- Tail fin of a shark-shaped swimming robot. It pushes the water, and should look like a shark's: forked, with unequal lobes.
- Datum: nose tip; X aft, Z up.
- It plugs into the tail stem, which ends at X 400. The stem's slot is 4.2 mm wide and 13.2 mm high, centred on Z −3, and reaches forward to X 384.5. Its upper front corner is cut off at 45°, by 3 mm.
- Two M2 screws cross the slot at X 389.5, Z 0.2 and −6.2.
- The whole robot may be 540 mm long.
- Load: about 2 N sideways in swimming; 10 N at X 430 when someone pushes it.
- Pool water. It comes off whenever the tail is serviced.
- Five a year.

Fit and strength lie in the tang, so I start there. It is 4 mm thick, 13 mm high and 15 mm long, 0.1 mm clear of the slot on each side. Tang and slot are both powder prints, and each can be 0.3 mm off, so at worst the tang comes out 0.4 mm too thick for its slot. I therefore have it filed until it slides in by hand, which in the tightest slot leaves it 3.7 mm thick and 12.7 mm high. Its cut corner matches the slot's, so the fin can't be fitted upside down. With 10 N at X 430, a tang filed that far sees 10 × 30 / (12.7 × 3.7² / 6) = 10 MPa at the slot's mouth. Through the two 2.4 mm screw holes it is at most 23 MPa, still well below what PA12 bears.

The blade stands 107 mm high, from Z −57 to +50, and ends at X 483, inside the length limit. Its sections are streamlined, up to 9 mm thick at the root and thinning toward both tips. The trailing edge stays 0.9 mm thick, so that it prints and survives handling. A notch marks the upper lobe.

It is printed in PA12 powder, lying flat, and painted, all but the tang, where paint would fill the clearance.

The model, in build123d:

```python
"""Caudal fin."""

import math
from bisect import bisect
from build123d import *

CAUDAL = [(-57, 455, 461, 1.4), (-53, 442, 458, 2.4), (-42, 425, 448, 4.2), (-28, 411, 438.5, 6.2), (-14, 400, 433.5, 8.2), (-3, 396, 433, 9), (8, 400, 437, 8.2),
          (19, 412, 445, 6.6), (30, 428, 459, 4.8), (39, 446, 472, 3.4), (46, 465, 480, 2.2), (50, 478, 483, 1.3)]
CAUDAL_NOTCH = [(461, 29), (461.5, 33.5), (470, 36), (470, 29)]
FIN_EDGE = 0.9  # trailing edges
TAIL_Z = -3
PEDUNCLE_END = 400
TANG_FRONT = 385
TANG_H = 13
TANG_T = 4  # as printed; the tang is filed to slide into its slot, and stays unpainted
TANG_SCREW_X = 389.5
TANG_KEY = 3  # the upper corner of tang and slot is cut, so that the fin goes home one way up only
TANG_SCREWS = [TAIL_Z - 3.2, TAIL_Z + 3.2]
CLEAR = {1.4: 1.6, 1.6: 1.8, 2: 2.4, 2.5: 2.9, 3: 3.4}  # clearance holes by thread
CUT = Mode.SUBTRACT


def row_at(rows, x):
    """The row at x, on smooth curves that pass through the given rows and never overshoot them."""
    rates = [[(v - u) / (b[0] - a[0]) for u, v in zip(a, b)] for a, b in zip(rows, rows[1:])]
    slopes = [rates[0], *([2 * p * q / (p + q) if p * q > 0 else 0 for p, q in zip(a, b)] for a, b in zip(rates, rates[1:])), rates[-1]]
    k = min(max(bisect([r[0] for r in rows], x) - 1, 0), len(rows) - 2)
    h = rows[k + 1][0] - rows[k][0]
    t = (x - rows[k][0]) / h
    return [(1 + 2 * t) * (1 - t) ** 2 * a + t * (1 - t) ** 2 * h * p + t * t * (3 - 2 * t) * b + t * t * (t - 1) * h * q
            for a, b, p, q in zip(rows[k], rows[k + 1], slopes[k], slopes[k + 1])]


def steps(first, last, count):
    return [first + (last - first) * k / count for k in range(count + 1)]


def foil(rows, count):
    """A fin along z through rows (z, leading edge, trailing edge, thickness); the sections lie closer toward the tips."""
    ovals, middle, reach = [], (rows[0][0] + rows[-1][0]) / 2, (rows[-1][0] - rows[0][0]) / 2
    for turn in steps(-1.2, 1.2, count):
        z, lead, trail, thick = row_at(rows, middle + reach * math.sin(turn) / math.sin(1.2))
        side = []
        for f in (0.02, 0.08, 0.2, 0.36, 0.55, 0.78, 1):
            naca = 10 * (0.2969 * f ** 0.5 - 0.126 * f - 0.3516 * f ** 2 + 0.2843 * f ** 3 - 0.1036 * f ** 4)
            side.append((lead + f * (trail - lead), (thick * naca + FIN_EDGE * f ** 3) / 2))
        points = [*((x, y, z) for x, y in side[::-1]), (lead, 0, z), *((x, -y, z) for x, y in side)]
        ovals.append(Wire([Edge.make_spline(points, parameters=list(range(len(points)))), Edge.make_line(points[-1], points[0])]))
    return Solid.make_loft(ovals)


def facing(point, way):
    """A place at point whose z points that way."""
    return Location(Plane(point, z_dir=way))


TANG_PLACES = [facing((TANG_SCREW_X, 0, z), (0, -1, 0)) for z in TANG_SCREWS]


def tang(play=0, ahead=0):
    """The caudal fin's tang, or with play its slot."""
    front, top, bottom = TANG_FRONT - ahead, TAIL_Z + TANG_H / 2 + play, TAIL_Z - TANG_H / 2 - play
    with BuildPart() as blade:
        with BuildSketch(Plane.XZ):
            Polygon((front, bottom), (PEDUNCLE_END, bottom), (PEDUNCLE_END, top), (front + TANG_KEY, top), (front, top - TANG_KEY), align=None)
        extrude(amount=TANG_T / 2 + play, both=True)
    return blade.part


with BuildPart() as fin:
    add(foil(CAUDAL, 26))
    with BuildSketch(Plane.XZ):
        Polygon(*CAUDAL_NOTCH[::-1], align=None)
    extrude(amount=5, both=True, mode=CUT)
    with Locations((PEDUNCLE_END, 0, TAIL_Z)):
        Box(20, 20, 40, align=(Align.MAX, Align.CENTER, Align.CENTER), mode=CUT)
    add(tang())
    with Locations(*TANG_PLACES):
        Cylinder(CLEAR[2] / 2, TANG_T, mode=CUT)

result = fin.part
```
